Each wing of a drone plugs into a short root on the fuselage. This rib closes the root's outer end. Y runs aft from the leading edge, Z up from the chord line, in mm.
- Section: chord 306, thickness 41.3, 3 per cent camber; aluminium skins 0.4 thick, glued round the edge.
- Tubes passing through, glued in: Ø30 at Y 78, Z 7.5; Ø16 at Y 205, Z 6.
- Connector at Y 138, Z 6: body 54 × 16, M3 screws at Y ±35 from its middle.
- Strap anchors are glued to the inboard face, under the upper skin, at Y 38 and 149.
- A lift rotor's boom twists the joint with up to 90 N·m, which must pass between skins and tubes.
- 120 a year, left and right alike.

This rib is a shear plate: twist comes in at the tubes and leaves round the edge, or the other way. The tubes are 127 mm apart, so 90 N·m means about 700 N on each. Round the skin, the enclosed area of some 8,600 mm² gives 90,000 / (2 × 8,600) = 5.2 N/mm. On a 4 mm edge that is 1.3 MPa in the glue, which is comfortable. Thinner plate would raise it in proportion.

It is cut by laser from 6061-T6 and clear anodised. The tube holes leave a 0.15 mm glue line all round. The connector's opening has 0.25 mm of play a side and leaves about 6 mm of metal below it at the narrowest.

Two windows, one ahead of the main tube and one behind the rear tube, save weight. The plate is flat and has no hand, so turning it over serves the other wing.

The part in OpenSCAD (millimetres):

```openscad
// Outer root rib, drawn flat: x is the brief's Y, y is its Z, and the plate's middle plane is at z = 0.

$fn = 96;

BOND = 0.15;  // glue line
PRINT_GAP = 0.25;  // play a side round the connector's body
CLEAR_M3 = 3.4;  // ISO 273 clearance hole
PLY = 4;
SKIN = 0.4;

WING_ROOT = 440;
WING_ROOT_CHORD = 306;
WING_CAMBER = 0.03;
CAMBER_AT = 0.4;
JOINT_GAP = 0.6;  // between wing and root fairing
STUB_ROWS = [  // X; Y of the leading and trailing edge; thickness
    [135, -262, 372, 61], [160, -188, 354, 55], [180, -135, 342, 51],
    [205, -90, 331, 47.5], [240, -52, 322, 45], [285, -22, 316, 43.2],
    [340, -4, 312, 42.1], [400, 0, 308, 41.3], [440, 0, 306, 41.3]
];
JOINT_BACK = 4;  // the ribs on both sides of the joint stand back by this, for the connector's flanges
STUB_RIB = WING_ROOT - JOINT_GAP - JOINT_BACK - PLY / 2;
MAIN_SLEEVE = [78, 7.5, 30];  // Y, Z, diameter
REAR_SLEEVE = [205, 6, 16];
AFT_WINDOW = [[220, -1], [264, 1], [264, 6], [220, 14]];  // it lightens the metal ribs behind the rear spar: Y, Z
AFT_WINDOW_R = 2;
FORE_WINDOW = [[16, -5], [57, -8], [57, 11], [16, 8]];  // ahead of the main spar, on both sides of the joint
FORE_WINDOW_R = 4;
LOOM_Y = 138;  // cable way through the inner ribs and the hull
LOOM_Z = 6;
WING_PLUG = [54, 16];  // width, height
PLUG_PITCH = 70;

UPPER = 1;
LOWER = -1;
STEPS = 120;  // facets along each skin
eps = 0.1;

function rate(rows, i, c) = (rows[i + 1][c] - rows[i][c]) / (rows[i + 1][0] - rows[i][0]);

function slope(rows, i, c) =
    let (p = rate(rows, max(i - 1, 0), c), q = rate(rows, min(i, len(rows) - 2), c))
    p * q > 0 ? 2 * p * q / (p + q) : 0;

// The row at a station, on curves that pass through the given rows and never overshoot them.
function between(rows, at) =
    let (
        k = min(max(len([for (r = rows) if (r[0] <= at) 1]) - 1, 0), len(rows) - 2),
        h = rows[k + 1][0] - rows[k][0],
        t = (at - rows[k][0]) / h
    )
    [for (c = [1 : len(rows[0]) - 1])
        (1 + 2 * t) * pow(1 - t, 2) * rows[k][c]
        + t * pow(1 - t, 2) * h * slope(rows, k, c)
        + t * t * (3 - 2 * t) * rows[k + 1][c]
        + t * t * (t - 1) * h * slope(rows, k + 1, c)];

// Where f changes its sign between low and high.
function solve(f, low, high, rounds = 36) =
    let (middle = (low + high) / 2)
    rounds == 0 ? low
    : (f(middle) > 0) == (f(low) > 0) ? solve(f, middle, high, rounds - 1)
    : solve(f, low, middle, rounds - 1);

// Y and the height from the chord plane; u runs from the trailing edge (-1) to the leading edge (0).
// The trailing edge is as thick as two skins.
function aerofoil(u, side, chord, thickness, camber) =
    let (
        s = u * u,
        half = 5 * thickness * (-0.2969 * u - 0.126 * s - 0.3516 * pow(s, 2) + 0.2843 * pow(s, 3) - 0.1036 * pow(s, 4)),
        mean = camber * (1 - pow((s - CAMBER_AT) / (s < CAMBER_AT ? CAMBER_AT : 1 - CAMBER_AT), 2))
    )
    [chord * s, half + side * mean + (SKIN + 0.06) * s];

function stub_curve(side, u, x) =
    let (row = between(STUB_ROWS, x), nose = row[0], tail = row[1], thickness = row[2])
    [nose, 0] + aerofoil(u, side, tail - nose, thickness, WING_CAMBER * WING_ROOT_CHORD);

// The point that lies depth under a skin, square to it, in the plane of its section.
function inset(side, u, x, depth) =
    let (
        along = stub_curve(side, u + 1e-4, x) - stub_curve(side, u - 1e-4, x),
        inward = [-along[1], along[0]] / norm(along),
        lean = (stub_curve(side, u, x + 0.5) - stub_curve(side, u, x - 0.5)) * inward
    )
    stub_curve(side, u, x) + inward * depth * norm([1, lean]);

// The u of a section at which the layer depth under the skin passes Y.
function under(side, x, y, depth) =
    solve(function (u) inset(side, u, x, depth)[0] - y, -1.05, 0);

function skin_run(side, x, depth, start) =
    [for (k = [0 : STEPS])
        let (p = inset(side, start * (1 - k / STEPS), x, depth))
        [p[0], side * p[1]]];

// A whole section, as far back as it is still 3 thick.
function section_points(x, depth) =
    let (
        end = solve(function (u) inset(UPPER, u, x, depth)[1] + inset(LOWER, u, x, depth)[1] - 3, -1, -0.5),
        last = inset(UPPER, end, x, depth)[0],
        top = skin_run(UPPER, x, depth, under(UPPER, x, last, depth)),
        bottom = skin_run(LOWER, x, depth, under(LOWER, x, last, depth))
    )
    concat(top, [for (k = [STEPS - 1 : -1 : 0]) bottom[k]]);

module outline(corners, radius) {
    offset(r = radius) offset(delta = -radius) polygon(corners);
}

module seat_of(size, play = BOND) {
    translate([size[0], size[1]]) circle(d = size[2] + 2 * play);
}

module plug_seat() {
    width = WING_PLUG[0] + 2 * PRINT_GAP;
    height = WING_PLUG[1] + 2 * PRINT_GAP;
    translate([LOOM_Y, LOOM_Z]) {
        offset(r = 2) square([width - 4, height - 4], center = true);
        for (k = [-1, 1])
            translate([k * PLUG_PITCH / 2, 0]) circle(d = CLEAR_M3);
    }
}

difference() {
    linear_extrude(height = PLY, center = true)
        polygon(section_points(STUB_RIB + PLY / 2, SKIN + BOND));

    linear_extrude(height = PLY + 2 * eps, center = true) {
        seat_of(MAIN_SLEEVE);
        seat_of(REAR_SLEEVE);
        plug_seat();
        outline(AFT_WINDOW, AFT_WINDOW_R);
        outline(FORE_WINDOW, FORE_WINDOW_R);
    }
}
```
